Job: close the rear of a servo motor against dust and water jets (IP65), and give a fitter access to the shaft's tail. It carries no load beyond its seals and handling.

Measured rearward from the joint face, on the shaft's axis, with angles anticlockwise from the right, seen from the drive end:
- The rear housing has a recess of diameter 128, 5.5 deep, and four M5 threads on radius 68.75 at 30° + 90°.
- Its outline, which the lid follows, is 141 wide and high, with lobes of radius 11 and with corners drawn in to radius 70, clear of the motor's flange bolts. Two pockets in its foot, 1.5 deep at the joint, serve to lever the lid off.
- Fixed clamps and leads fill the ring between diameters 43 and 71 as far back as 21.
- The turning shaft carries a nut of diameter 25 ending at 21, then a 12 mm hexagon ending at 28.
- A screwed plug, M32 x 1.5 with 8 mm of shank, of which the 2 mm next to the head are relieved, and a head of 39 with an O-ring under it, closes the access hole. Its inside clears the hexagon by 2 mm if its seat lies at 27.2.

Quantity: 5,000 a year. The lid comes off whenever the position sensor is reset.

A thin, hollow lid without heavy sections suits pressure die casting in A380, and 5,000 a year pays for the die.

The rim is only 4 mm thick, enough to countersink the M5 heads. Clamps, leads and shaft stand well behind the joint, so the middle rises into a boss that tapers from 82 to 77 mm, with walls of about 3 mm, and ends 28.2 mm behind the joint. The taper releases it from the die.

Inside the boss, a collar has 7.7 mm of M32 thread, of which the plug engages 5.7 mm, past the relief under its head. Its seat is a spot face of 49 mm, cut 1 mm deep, so the O-ring bears on a turned surface. The hexagon ends just outside that seat, where a socket reaches it as soon as the plug is out.

A spigot 5 mm long centres the cover and carries an O-ring of 1.5 mm cord in a turned groove. The seal therefore works on the diameter and does not depend on how hard four screws pull a thin rim.

The model, in CadQuery:

```python
"""Cover. The joint face lies on z = 0, and z points toward the drive end, so what lies behind the joint has a negative z."""

import math
import cadquery as cq


def polar(radius, angle):
    return radius * math.cos(math.radians(angle)), radius * math.sin(math.radians(angle))


def slope(length, angle):
    return length * math.tan(math.radians(angle))


FRAME = 142
COVER_T = 4
HALF = 70.5
CORNER_R = 70
SIDE_R = 136
LOBE_R = 11
LOBE_CIRCLE = 137.5 / 2
SIDE_LOBE = polar(LOBE_CIRCLE, 30)
TOP_LOBE = (34, 60.5)
COVER_STOCK = 0.5
PLAY = 0.04  # of a spigot in its recess
SPIGOT_L = 5
COVER_SPIGOT_D = 128
CORD_GROOVE_W = 2
CORD_GROOVE_DEPTH = 1.15
CORD_AT = 2.5
LEAD_IN = 0.5
COVER_HOLES = [polar(LOBE_CIRCLE, 30 + 90 * k) for k in range(4)]
CLEAR = {3: 3.4, 4: 4.5, 5: 5.5, 6: 6.6}
SINK_D = {3: 6.8, 4: 9.1, 5: 11.4}  # countersinks for ISO 10642
DISC_D, DISC_H = 118, 0.7
BOSS_ROOT_D, BOSS_TIP_D, BOSS_Z, BOSS_WALL = 82, 77, -28.2, 2.8
SPOT_D, SPOT_Z = 49, -27.2
PLUG_D = 32
COLLAR_Z = -19.5


def profile(*points):
    """A section to revolve about z, through (r, z), or (r, z, radius of that corner)."""
    corners = [p[:2] for p in points]
    section = cq.Sketch().polygon(corners + corners[:1])
    for r, z, radius in [p for p in points if len(p) == 3]:
        section = section.reset().vertices(cq.selectors.NearestToPointSelector((r, z, 0))).fillet(radius)
    return cq.Workplane("XZ").placeSketch(section.reset())


def outline(z=0, grow=0):
    """The housings' section: flat top and foot, crowned sides, eight lobes, and corners recessed for the flange bolts."""
    x, y = SIDE_LOBE
    dx, dy = polar(LOBE_R + grow, 87)
    flank_x, flank_y = x + dx, y + dy
    peak = flank_y + slope(flank_x, 3)
    lobes = [(i * u, j * v) for u, v in (SIDE_LOBE, TOP_LOBE) for i in (1, -1) for j in (1, -1)]
    section = (
        cq.Sketch()
        .push([(HALF - SIDE_R, 0)])
        .circle(SIDE_R + grow)
        .reset()
        .push([(SIDE_R - HALF, 0)])
        .circle(SIDE_R + grow, mode="i")
        .reset()
        .rect(2 * FRAME, 2 * y, mode="i")
        .circle(CORNER_R + grow)
        .rect(2 * TOP_LOBE[0], 2 * FRAME)
        .push(lobes)
        .circle(LOBE_R + grow)
        .reset()
        .polygon([
            (flank_x, flank_y), (0, peak), (-flank_x, flank_y),
            (-flank_x, -flank_y), (0, -peak), (flank_x, -flank_y), (flank_x, flank_y),
        ])
        .rect(2 * FRAME, 2 * (HALF + grow), mode="i")
        .clean()
        .reset()
        .vertices()
        .filter(lambda v: abs(math.hypot(v.X, v.Y) - CORNER_R - grow) < 0.01)
        .fillet(1.5)
        .reset()
        .vertices()
        .filter(lambda v: 1 < abs(v.Y) < y - 1)
        .fillet(4)
        .reset()
    )
    return section.moved(cq.Location((0, 0, z)))


def cover_casting():
    root, tip, disc = BOSS_ROOT_D / 2, BOSS_TIP_D / 2, -COVER_T - DISC_H
    spigot, inner, top = COVER_SPIGOT_D / 2 + COVER_STOCK, BOSS_Z + 3.5, SPIGOT_L + COVER_STOCK
    flange = (
        cq.Workplane("XY")
        .placeSketch(outline(COVER_STOCK), outline(1 - COVER_T, -0.15), outline(-COVER_T, -0.9))
        .loft(ruled=True)
    )
    boss = profile(
        (0, top), (spigot - 0.1, top), (spigot + 0.1, COVER_STOCK, 0.8), (spigot + 2, COVER_STOCK), (spigot + 2, 0),
        (DISC_D / 2 + DISC_H, 0), (DISC_D / 2 + DISC_H, -COVER_T), (DISC_D / 2, disc), (root + 2, disc), (root, disc - 2),
        (tip, BOSS_Z + 2), (tip - 2.3, BOSS_Z), (0, BOSS_Z),
    ).revolve()
    # The hollow of the boss, and the collar for the plug
    hollow = profile(
        (0, top), (60.5, top), (60, -1.2, 1.5), (root - BOSS_WALL + 0.3, -1.2, 3), (tip - BOSS_WALL, inner, 1.5),
        (19.7, inner, 1.5), (19.3, COLLAR_Z), (14.8, COLLAR_Z), (14.3, BOSS_Z), (0, BOSS_Z),
    ).revolve()
    return flange.union(boss).cut(hollow)


spigot, groove = (COVER_SPIGOT_D - PLAY) / 2, COVER_SPIGOT_D / 2 - CORD_GROOVE_DEPTH
near, far = CORD_AT - CORD_GROOVE_W / 2, CORD_AT + CORD_GROOVE_W / 2
joint = profile(
    (FRAME, 0), (spigot, 0), (spigot, near), (groove, near), (groove, far), (spigot, far),
    (spigot, SPIGOT_L - LEAD_IN), (spigot - LEAD_IN, SPIGOT_L), (0, SPIGOT_L), (0, SPIGOT_L + 1), (FRAME, SPIGOT_L + 1),
).revolve()
plug_seat = profile(
    (0, BOSS_Z), (SPOT_D / 2, BOSS_Z), (SPOT_D / 2, SPOT_Z), (PLUG_D / 2, SPOT_Z), (PLUG_D / 2, COLLAR_Z), (0, COLLAR_Z),
).revolve()
outside = cq.Plane(origin=(0, 0, -COVER_T), xDir=(1, 0, 0), normal=(0, 0, -1))  # its y points along -y

cover = (
    cover_casting()
    .cut(joint)
    .cut(plug_seat)
    .copyWorkplane(cq.Workplane(outside))
    .pushPoints([(x, -y) for x, y in COVER_HOLES])
    .cskHole(CLEAR[5], SINK_D[5], 90, depth=COVER_T)
)

result = cover
```
